When a robot's hand points straight down, this piece lifts parts baskets by their wire handle. With x measured along the tool axis from the flange and z outward from that axis, it mounts on a flat side of the hand that spans x = 14 to 40 mm and z = 0 to 30 mm, with two M5 threads at x = 26 mm, z = 8 and 20 mm, and it must carry the handle, a wire up to 6 mm thick, at about z = 145 mm, clear of the wrist. The gripper's long finger hangs 31 mm beside the hook and reaches down to x = 193 mm. A full basket weighs 3 kg and quick starts double that to 60 N towards +x; the wire must not slip off outward while the arm moves, and 1,500 hooks a year are wanted.

Everything lies in one plane, so a flat profile does the job: 12 mm 6061-T6, cut by laser, tumbled so that no sharp edge chafes the wire, and anodised.

The arm runs out 18 mm wide and leans away from the wrist to a low point at z = 145 mm. Beyond it the tip turns back and rises 35 mm, which keeps the wire in. It ends at z = 172 mm, short of the long finger's 187 mm, so that the hook clears a bore that the fingers enter. Towards the hand the edge rises 103 mm. Corners have a 3 mm radius, so a 6 mm wire beds down at the low point.

That point is at x = 120 mm, because the gripper's long finger reaches down beside the hook and would strike a basket with a low handle. The finger still reaches 73 mm below the wire. To pass the tip under the wire, the hand must first go 35 mm lower, and the finger then reaches 108 mm below the wire, so the handle must stand at least 125 mm above rim and load. An arm that ran almost straight out, to a low point at x = 28 mm, would need 215 mm.

The wire can't hang much lower, as it crosses over the finger, whose upper edge is there at about x = 150 mm. The 30 mm between them are for a handle that slopes down from the hook. A hook that reached past the finger would be the first to strike whatever lies under a part that the fingers grip. So a basket with a handle lower than 125 mm still strikes the finger, and no shape of hook cures that. The lead engineer must settle this with the baskets before hooks are made: either they get higher handles, or the long finger comes off for this work.

Two M5 screws, 12 mm apart at z = 8 and 20 mm, hold it. The outer hole is the weakest section: 60 N × 125 mm on 630 mm³ gives 12 MPa. The screws see more: 60 × 137 / 12 = 685 N on the outer one, which friction holds at 7.5 kN of preload.

The model, in CadQuery:

```python
"""Hook, lying flat: x is measured from the flange, y is the brief's z, and z = 0 is the face that lies on the hand."""

import cadquery as cq

CLEARANCE = {3: 3.4, 4: 4.5, 5: 5.5, 6: 6.6, 8: 9, 10: 11, 12: 13.5, 16: 18}

FINGER_THICK = 12
ARM_HOLES = [(26, 8), (26, 20)]  # x and y of the two screws
# The wire beds down at x = 120, some 30 above the gripper's long finger, so that the finger reaches less far into the basket
HOOK = [(17, 1), (35, 1), (35, 51), (149, 144), (88, 173), (84, 164), (123, 146), (17, 60)]
CORNER = 3

result = (
    cq.Workplane("XY")
    .polyline(HOOK)
    .close()
    .extrude(FINGER_THICK)
    .edges("|Z")
    .fillet(CORNER)
    .faces(">Z")
    .workplane(origin=(0, 0, FINGER_THICK))
    .pushPoints(ARM_HOLES)
    .hole(CLEARANCE[5])
)
```
